Inside a drone's plastic hub, six arm blocks must be tied together at their tops, and two electronic boxes need a floor. Datum: the point on the upright centre line where the arms' axes meet. The arms stand at 30°, 90° and so on, and rise outward by 8°.

- Block tops: flat, 18 mm wide, 18.5 mm above the arm's axis, starting 104 mm along it. M4 threads at 109 and 119 mm, 5 mm to each side.
- Load: 1.5 kN inward along an arm at full thrust.
- Four M3 standoffs end at z = 32.5, radius 40 mm, at 60°, 120°, 240° and 300°.
- On top: a controller on 12 mm pads at x = ±33, y = ±14; a flat radio, 58 x 22 mm, centred at y = -42.
- Leads loop up beside each arm's line, round a centre at radius 82 mm, and cross the plate's height near 68 and 96 mm; stay within 9 mm of the line from 66 to 98 mm.
- 1,200 a year.

The arms' forces run from block to block, so the direct tie is a flat star: a disc for the boxes and six spokes to the blocks. Each spoke is bent up by 8° to lie flat on its block. I cut it by laser from 5052-H32, which takes the bends, and fold it on a brake; a stamping die would not pay for one a drone.

The disc's radius is 61 mm because the radio's far corners lie 60.4 mm out. The spokes are 15 mm wide as far as radius 99 mm and widen to 21 mm at the screws. There the two holes leave 12 mm of the 3.04 mm sheet, and 1.5 kN gives 41 MPa, far below yield. The widening runs from radius 99 to 102 mm, past the leads and just short of the screw holes. If it ran from 92 to 97 mm, the spoke would reach 10.5 mm from the arm's line where the leads' outer side passes, 1.5 mm too far, and the leads would rub on its edge. It also starts beyond the bend, which lies near 98 mm, so that the spoke is folded where its sides are parallel.

Two of the standoff screws lie under the radio, so all four holes are countersunk and the radio sits flat. The disc has a 36 mm hole in its middle. The plate is anodised.

CAD program (FreeCAD, mm):

```python
"""Deck. Its underside is z = 0, which lies 32.5 mm above the point where the arms' axes meet."""

import math
import FreeCAD as App
import Part
from FreeCAD import Vector

ARM_ANGLES = (30, 90, 150, 210, 270, 330)
DIHEDRAL = 8
ARM_Z = 542  # where the arms' axes meet
RIM_Z = 586
CLEAR = {3: 3.4, 4: 4.5}  # clearance holes
HUB_DEPTH = 53
POST_R = 40
POST_H = 14.5
POST_ANGLES = (60, 120, 240, 300)
DECK_T, DECK_R, DECK_EYE_D, DECK_END = 3.04, 61, 36, -35
SINK_D = 6.72  # for ISO 10642 M3, so that the radio lies flat over the screws
SPOKE_W, SPOKE_HEAD_W, SPOKE_HEAD_R = 15, 21, 102  # it widens only past the leads and the bend
BEND_K = 0.38
JOINT_U = 160
BLOCK_W = 37
CROWN_SCREWS = [(x, y) for x in (-51, -41) for y in (-5, 5)]
PDB_T = 2
STANDOFF_L = 25

ORIGIN = Vector(0, 0, 0)
UP = Vector(0, 0, 1)


def tan(degrees):
    return math.tan(math.radians(degrees))


def cos(degrees):
    return math.cos(math.radians(degrees))


def sin(degrees):
    return math.sin(math.radians(degrees))


def polar(r, degrees):
    return Vector(r * cos(degrees), r * sin(degrees), 0)


FLOOR_Z = RIM_Z - HUB_DEPTH
BLOCK_TOP = BLOCK_W / 2
PDB_Z = FLOOR_Z + POST_H
DECK_Z = PDB_Z + PDB_T + STANDOFF_L
POSTS = [polar(POST_R, a) for a in POST_ANGLES]


def tab_line(z, thick, under):
    """For a star that lies at height z, with each tab's underside so far over its arm's axis: the radius at which its bends start, their length in the flat, and the radius in the flat of the point JOINT_U along the arm, from which the screws' places are counted."""
    kink = (z - ARM_Z - under / cos(DIHEDRAL)) / tan(DIHEDRAL)
    back, allowance = 2 * thick * tan(DIHEDRAL / 2), math.radians(DIHEDRAL) * (1 + BEND_K) * thick
    return kink - back, allowance, kink - 2 * back + allowance + JOINT_U - kink * cos(DIHEDRAL) - (z - ARM_Z) * sin(DIHEDRAL)


DECK_TABS = tab_line(DECK_Z, DECK_T, BLOCK_TOP)


def bent_star(flat, thick, tabs):
    """The flat star with its six tabs bent up to the arms' slope, at an inside radius of one thickness."""
    start, allowance, _ = tabs
    hinge, hinge_dir = Vector(start, 0, 2 * thick), Vector(0, -1, 0)
    plate = flat.extrude(Vector(0, 0, thick))

    box = Part.makeBox(JOINT_U, 2 * BLOCK_W, 4 * thick, Vector(start + allowance, -BLOCK_W, -2 * thick))
    straight = plate.rotated(ORIGIN, UP, -ARM_ANGLES[0]).common(box).translated(Vector(-allowance, 0, 0))
    root = min(straight.Faces, key=lambda f: f.CenterOfMass.x)
    bend = root.revolve(hinge, hinge_dir, DIHEDRAL)
    tab = bend.fuse(straight.rotated(hinge, hinge_dir, DIHEDRAL))

    corners = [polar(start / cos(30), a - 30) for a in ARM_ANGLES]
    hexagon = Part.Face(Part.makePolygon(corners + corners[:1]))
    middle = plate.common(hexagon.extrude(Vector(0, 0, thick)))
    return middle.multiFuse([tab.rotated(ORIGIN, UP, a) for a in ARM_ANGLES]).removeSplitter()


def deck_flat():
    face, head = DECK_TABS[2], SPOKE_HEAD_R
    end, w, head_w = face + DECK_END, SPOKE_W / 2, SPOKE_HEAD_W / 2
    corner_r, root_r = 2, 3

    # centre of the fillet between the disc and a spoke
    cy = w + root_r
    cx = math.sqrt((DECK_R + root_r) ** 2 - cy ** 2)
    root_angle = math.degrees(math.atan2(cy, cx))
    on_disc = polar(DECK_R, root_angle)
    root_mid = Vector(cx, cy, 0) + polar(root_r, 225 + root_angle / 2)

    # one spoke along +x, and the disc's arc up to the next spoke
    spoke = []
    for side in (1, -1):
        p = [
            Vector(x, side * y, 0)
            for x, y in (
                (on_disc.x, on_disc.y),
                (root_mid.x, root_mid.y),
                (cx, w),
                (head - 3, w),
                (head, head_w),
                (end - corner_r, head_w),
                (end - corner_r + corner_r * cos(45), head_w - corner_r + corner_r * sin(45)),
                (end, head_w - corner_r),
            )
        ]
        spoke += [
            Part.Arc(p[0], p[1], p[2]).toShape(),
            Part.LineSegment(p[2], p[3]).toShape(),
            Part.LineSegment(p[3], p[4]).toShape(),
            Part.LineSegment(p[4], p[5]).toShape(),
            Part.Arc(p[5], p[6], p[7]).toShape(),
        ]
    spoke.append(Part.LineSegment(Vector(end, corner_r - head_w, 0), Vector(end, head_w - corner_r, 0)).toShape())
    spoke.append(Part.Arc(on_disc, polar(DECK_R, 30), polar(DECK_R, 60 - root_angle)).toShape())

    outline = [e.rotated(ORIGIN, UP, a) for a in ARM_ANGLES for e in spoke]
    wires = [Part.Wire(Part.sortEdges(outline)[0]), Part.Wire([Part.makeCircle(DECK_EYE_D / 2)])]
    for a in ARM_ANGLES:
        for x, y in CROWN_SCREWS:
            hole = Part.makeCircle(CLEAR[4] / 2, Vector(face + x, y, 0))
            wires.append(Part.Wire([hole.rotated(ORIGIN, UP, a)]))
    return Part.makeFace(wires, "Part::FaceMakerBullseye")


deck = bent_star(deck_flat(), DECK_T, DECK_TABS)

sink_h = (SINK_D - CLEAR[3]) / 2  # 90 degree countersink
holes = []
for post in POSTS:
    holes.append(Part.makeCylinder(CLEAR[3] / 2, DECK_T, post))
    holes.append(Part.makeCone(CLEAR[3] / 2, SINK_D / 2, sink_h, post + Vector(0, 0, DECK_T - sink_h)))
deck = deck.cut(holes)

result = deck
Part.show(result)
```
